We need 1.6 million small hinge pins a year, eight for each folding drone. Every motor pod turns through 90° on two of them, one from each side.

Take the pod's side face as datum. Inward, the plastic pod has a hole of 0.955 to 1.015 mm. It breaks through after 2.1 mm, where the thin can of a motor begins; the pin must never touch it. Outward, after a gap of about 0.15 mm, comes a plastic cheek about 1.0 mm thick. Its hole is 1.5 mm, countersunk at 90° to 2.1 mm on the outside.

The pin stays fast in the pod and turns in the cheek. It carries 1.2 N across its axis in a hard landing. It also has to stop the slender cheek from bending away from the pod. Assembly is by a hand press with no depth gauge.

The hand press has no gauge, so the pin sets its own depth. A shoulder between shank and journal stops on the pod's face, and the shank is 1.8 mm long, which leaves 0.3 mm to the motor can.

The shank is 1.0 mm, knurled to 1.06 mm over the crests. These cut into even the largest hole, by 0.045 mm on diameter. A small bevel at the point starts it straight.

The journal is 1.4 mm and runs in the 1.5 mm hole. A 2.0 mm countersunk head sits in the cheek with 0.1 mm of end play: the pod turns freely, but the cheek cannot spread further than that. The landing load puts only about 1 MPa on the cheek's hole, so strength doesn't set these sizes.

At 1.6 million a year the pin is cold-headed from C10C wire and the knurl is rolled. Turning would waste time and steel. Overall length is 3.16 mm.

The part in build123d (millimetres):

```python
"""Hinge pin."""

import math
from build123d import *

PIVOT_Z = 3.6  # height of the hinge line above the cheek's foot, where the cheek's draft starts
DRAFT = 0.7
WALL = 1.1
CHEEK_V = 5.7
PIN_D = 1.0
SHANK_L = 1.8
PIN_POINT = 0.15
KNURL_D = 1.06  # over the crests, which rolling raises from the shank and which cut into the pod
JOURNAL_D, PIN_RUN, HEAD_D, HEAD_RIM, HEAD_PLAY = 1.4, 1.5, 2.0, 0.15, 0.1
SINK_D, SINK_ANGLE = 2.1, 90  # the countersink in the cheek, which takes the head
FOOT_V = 5.6


def tan(degrees):
    return math.tan(math.radians(degrees))


def sink_floor():
    """Where the countersink meets the hole, along the hinge."""
    return CHEEK_V + WALL - PIVOT_Z * tan(DRAFT) - (SINK_D - PIN_RUN) / 2 / tan(SINK_ANGLE / 2)


def turned(*profile):
    """A profile of (radius, z) about the z axis."""
    with BuildPart() as part:
        with BuildSketch(Plane.XZ):
            Polygon(*profile, align=None)
        revolve(axis=Axis.Z)
    return part.part


def pin_profile(shank=KNURL_D):
    """From the point. The journal's shoulder stops on the pod, which keeps the point off the motor and leaves the head its play."""
    rise = lambda d: SHANK_L + sink_floor() + HEAD_PLAY - FOOT_V + (d - PIN_RUN) / 2 / tan(SINK_ANGLE / 2)
    return [(0, 0), (PIN_D / 2 - PIN_POINT, 0), (shank / 2, 2 * PIN_POINT), (shank / 2, SHANK_L), (JOURNAL_D / 2, SHANK_L),
            (JOURNAL_D / 2, rise(JOURNAL_D)), (HEAD_D / 2, rise(HEAD_D)), (HEAD_D / 2, rise(HEAD_D) + HEAD_RIM), (0, rise(HEAD_D) + HEAD_RIM)]


result = turned(*pin_profile())
```
